On top of a robot's mast, two cameras and a gas sensor sit under a sheet-metal hood. This part is the floor that carries them all.

Datum: the centre of the mast's top; x to the right, y forward, z up.
- Mast: rectangular aluminium tube, 160 (x) x 100 mm, wall 4 mm. Three cables come up its middle.
- Cameras: up to 450 g each, with 4.5 mm foot holes at x ±33 and ±111, y 36.
- Gas sensor: hangs below on a 22 mm threaded neck at x 105, y -62.
- Hood: 266 (x) x 201 mm inside, lower edge at z 0. It has screw holes for M4 at x ±105, z 19, front and back, and must lift off for service.
- Outdoors, with spray and the shaking of a tracked vehicle.
- 60 a year.

One folded piece can be floor and screw flange together, so I cut it from 5052 sheet, which bends and welds well, and turn up the front and rear edges by 28 mm. The hood's four M4 screws go into tapped holes in these upstands.

The sheet is 4 mm thick. That matches the mast's wall for the weld between them, and gives M4 threads more than five pitches, so neither hood nor cameras need loose nuts.

Outside it measures 200.2 x 265 mm. The 0.4 mm at front and back leaves room for two coats of paint and the spread of the bends; at the sides there is 0.5 mm. The inner bend radius is 6 mm. A 60 mm hole in the middle lets the cables through and stays inside the tube's walls. The sensor's 22.5 mm hole lies outside the tube, where the sensor has room to hang.

CAD program (CadQuery, mm):

```python
"""Head tray. z counts from the ground here: the brief's datum, the centre of the mast's top, lies at (0, 0, 1137)."""

import cadquery as cq

BOTH = (-1, 1)

SKIN_T = 4
SKIN_R = 6
PANEL_HOLE = 22.5
HEAD_W, HEAD_D, HEAD_Z, HOOD_T = 270, 205, 1137, 2
HEAD_IN = HEAD_D / 2 - HOOD_T
TRAY_HALF = HEAD_IN - 0.4  # room for two coats and the bends
TRAY_WIDTH = HEAD_W - 2 * HOOD_T - 1
TRAY_HEIGHT = 28
HOOD_SCREWS = [(side * 105, HEAD_Z + 19) for side in BOTH]
LENS_X = 72
GAS_AT, MAST_WAY = (105, -62), 60
HEAD_CAMERA_LENGTH = 64
HEAD_CAMERA_Y = 36

# Where the screws of the camera cases stand
CAMERA_TAPS = [
    (side * LENS_X + end * (HEAD_CAMERA_LENGTH / 2 + 7), HEAD_CAMERA_Y)
    for side in BOTH
    for end in BOTH
]

floor = cq.Workplane("XY", origin=(0, 0, HEAD_Z + SKIN_T))
wall = cq.Workplane("XZ", origin=(0, -TRAY_HALF, 0))

inside = (
    floor.box(TRAY_WIDTH, 2 * (TRAY_HALF - SKIN_T), TRAY_HEIGHT - SKIN_T, centered=(True, True, False))
    .edges("|X and <Z")
    .fillet(SKIN_R)
)

tray = (
    cq.Workplane("XY", origin=(0, 0, HEAD_Z))
    .box(TRAY_WIDTH, 2 * TRAY_HALF, TRAY_HEIGHT, centered=(True, True, False))
    .edges("|X and <Z")
    .fillet(SKIN_R + SKIN_T)
    .cut(inside)
)

tray = (
    tray.copyWorkplane(floor)
    .pushPoints([(0, 0)])
    .hole(MAST_WAY)
    .pushPoints([GAS_AT])
    .hole(PANEL_HOLE)
    .pushPoints(CAMERA_TAPS)
    .hole(4)
    .copyWorkplane(wall)
    .pushPoints(HOOD_SCREWS)
    .hole(4)
)

result = tray
```
